Close the open hub at a robot's elbow, so that sparks and dirt stay off the screws inside.

The hub's flat face is the datum. Its opening is 284 mm across, and six M6 threads, 12 deep, lie evenly on a 314 mm circle, the first at 22° from the arm's long axis. Two through holes of 9 mm, left from machining, lie on a 312 mm circle and should be covered as well. The screw heads inside end 10 mm below the face. A sloping wall of the casting begins 170 mm from the centre, and a cable harness crosses 24 mm above the face. The hub is painted aluminium.

There is no pressure and no load. Mechanics take the cover off to reach the elbow's screws. 400 a year.

Nothing inside stands above the face, so the cover can be a flat disc, laser-cut and with no forming. I take 5052 aluminium, 3 mm thick: it matches the hub's metal, and stays flat over the 284 mm opening when six screws draw it down.

The diameter is 330 mm. That overlaps the opening by 23 mm all round, covers the two machining holes, and leaves 5 mm to the sloping wall. The 6.6 mm holes keep 4.7 mm of metal to the edge.

With M6 socket heads the cover rises 9 mm above the face, well under the harness. There is no gasket, so it keeps out spatter and dirt but not a water jet.

The part in CadQuery (millimetres):

```python
"""Disc cover, drawn in its place on the arm: x runs along the arm, the hub's centre is at x = 1150, z = 0, and its flat face at y = -212. The cover lies on that face, toward -y."""

import cadquery as cq

CLEAR = {6: 6.6}

LINK_LONG = 1150
DISC_FACE = -212
DISC_D = 330
DISC_T = 3

disc = (
    cq.Workplane("XZ", origin=(LINK_LONG, DISC_FACE, 0))
    .circle(DISC_D / 2)
    .polarArray(157, 22, 360, 6)
    .circle(CLEAR[6] / 2)
    .extrude(DISC_T)
)

result = disc
```
